Between the maker's bench and the customer's machine, the thread on a cylinder's rod end must be kept from knocks and dirt. The thread is M10 x 1.25, 9.94 mm over its crests, with a 1 mm chamfer at the tip. A thin nut sits on it and leaves the first 16.3 mm from the tip free. The cover should hold on through transport, come off by hand without tools, and leave the thread clean. It carries no load and is thrown away. One goes out with each of 20,000 cylinders a year.

A soft cap that grips by its own stretch needs no thread and no second piece, so I mould it in TPE on a plain core pin.

The bore is 9.85 mm at the mouth, just under the thread's 9.94 mm, and narrows with 0.6° of draft to about 9.5 mm at the floor. The grip therefore grows as the cover is pushed on, and a 0.5 mm chamfer starts it over the tip. It is 16.3 mm deep, which fills the free thread up to the nut.

The wall is about 1.2 mm at the mouth and the end 1.2 mm thick, so the cover measures 12.2 by 17.5 mm. The outer end is rounded by 1.5 mm. The gate lies at the mouth.

The model, in CadQuery:

```python
"""Thread cover."""

import math
import cadquery as cq

LEAD = 0.5
DRAFT = 0.6  # degrees, on mouldings
COVER_D, COVER_L, COVER_R = 12.2, 17.5, 1.5
COVER_BORE, COVER_TOP = 9.85, 1.2  # grips the thread


def slope(length, degrees):
    return length * math.tan(math.radians(degrees))


top_d, depth = COVER_D - 2 * slope(COVER_L, DRAFT), COVER_L - COVER_TOP
floor_d = COVER_BORE - 2 * slope(depth, DRAFT)
cover = (
    cq.Workplane("XZ")
    .polyline([
        (COVER_BORE / 2, 0),
        (COVER_D / 2, 0),
        (top_d / 2, COVER_L),
        (0, COVER_L),
        (0, depth),
        (floor_d / 2, depth),
    ])
    .close()
    .revolve(360, (0, 0, 0), (0, 1, 0))
)
cover = cover.edges(">Z").fillet(COVER_R)
cover = cover.edges(cq.selectors.NearestToPointSelector((0, 0, depth))).fillet(LEAD)
cover = cover.edges("<Z").edges(cq.selectors.RadiusNthSelector(0)).chamfer(LEAD)

result = cover
```
